- A platform for a lidar on top of an outdoor robot, across two slotted rails whose M8 slots are 470 mm apart.
- Datum: the lidar's axis, midway between the rails; x across, y to the rear.
- Lidar: 0.92 kg, 100 mm across, three M5 threads on a 76 mm circle, the first 30° from x. It is screwed on from below.
- The lidar's picture blurs if its support swings slowly, so the first natural frequency must be above 25 Hz.
- A hatch lid lies 34 mm below. Four of its M5 screws, with 9.5 mm heads, are under the platform at (±57, 8) and (±171, 8). They must come out with the platform in place.
- Rain and sun; 20 a year.

Stiffness over the 470 mm span sets the thickness. A 6 mm aluminium plate, 176 mm wide, sags by about 0.17 mm under itself and the lidar, which puts it near 38 Hz. At 3 mm it would sag by 1 mm and swing at about 16 Hz, too slow for the lidar.

It is one flat laser-cut piece of 5052, 510 × 176 mm, with its edges broken and then anodised. Bent edges on thinner sheet could be as stiff, but would add two bends to an otherwise flat part.

Four 9 mm holes at x ±235, y ±73 meet the rail slots. Set 146 mm apart along each rail, they keep the plate from rocking. Four 12 mm holes stand over the lid's screws: a key goes down through them and the 9.5 mm heads come up. The inner two just clear the lidar's body.

CAD program (build123d, mm):

```python
"""Deck plate."""

from math import cos, radians, sin
from build123d import *

CLEAR = {3: 3.4, 4: 4.5, 5: 5.5, 6: 6.6, 8: 9, 10: 11, 12: 13.5}
SIDE_X = 215
HATCH = (330, 430)
LID_MARGIN = 22
LID_SCREW_PITCH, LID_ROW = (114, 88), (-1.5, -0.5, 0.5, 1.5)
LID_SCREWS = [(k * LID_SCREW_PITCH[0], s * (HATCH[1] + LID_MARGIN) / 2) for s in (-1, 1) for k in LID_ROW] + [
    (s * (HATCH[0] + LID_MARGIN) / 2, k * LID_SCREW_PITCH[1]) for s in (-1, 1) for k in LID_ROW]
PROFILE = 40
RAIL_X = SIDE_X + PROFILE / 2
DECK, DECK_Y, DECK_SCREW_PITCH = (510, 176, 6), -234, 146
LIDAR_PCD = 76


def grid(pitch):
    """The four corners of a rectangle about the origin."""
    return [(s * pitch[0] / 2, t * pitch[1] / 2) for s in (-1, 1) for t in (-1, 1)]


def ring(pcd, count=4, start=45):
    """Points on a bolt circle."""
    return [(pcd / 2 * cos(radians(start + k * 360 / count)), pcd / 2 * sin(radians(start + k * 360 / count))) for k in range(count)]


def holes(d, points):
    """Round holes, to be taken from a sketch."""
    with BuildSketch() as sketch:
        with Locations(*points):
            Circle(d / 2)
    return sketch.sketch


DECK_SCREWS = grid((2 * RAIL_X, DECK_SCREW_PITCH))
KEY_HOLE = 12  # over the lid's front screws, so that the lid slides out under the deck
KEY_HOLES = [(x, y - DECK_Y) for x, y in LID_SCREWS if y < DECK_Y + DECK[1] / 2]

with BuildPart() as plate:
    with BuildSketch():
        RectangleRounded(*DECK[:2], 3)
        add(holes(CLEAR[8], DECK_SCREWS), mode=Mode.SUBTRACT)
        add(holes(CLEAR[5], ring(LIDAR_PCD, 3, 30)), mode=Mode.SUBTRACT)
        add(holes(KEY_HOLE, KEY_HOLES), mode=Mode.SUBTRACT)
    extrude(amount=DECK[2])

result = plate.part
```
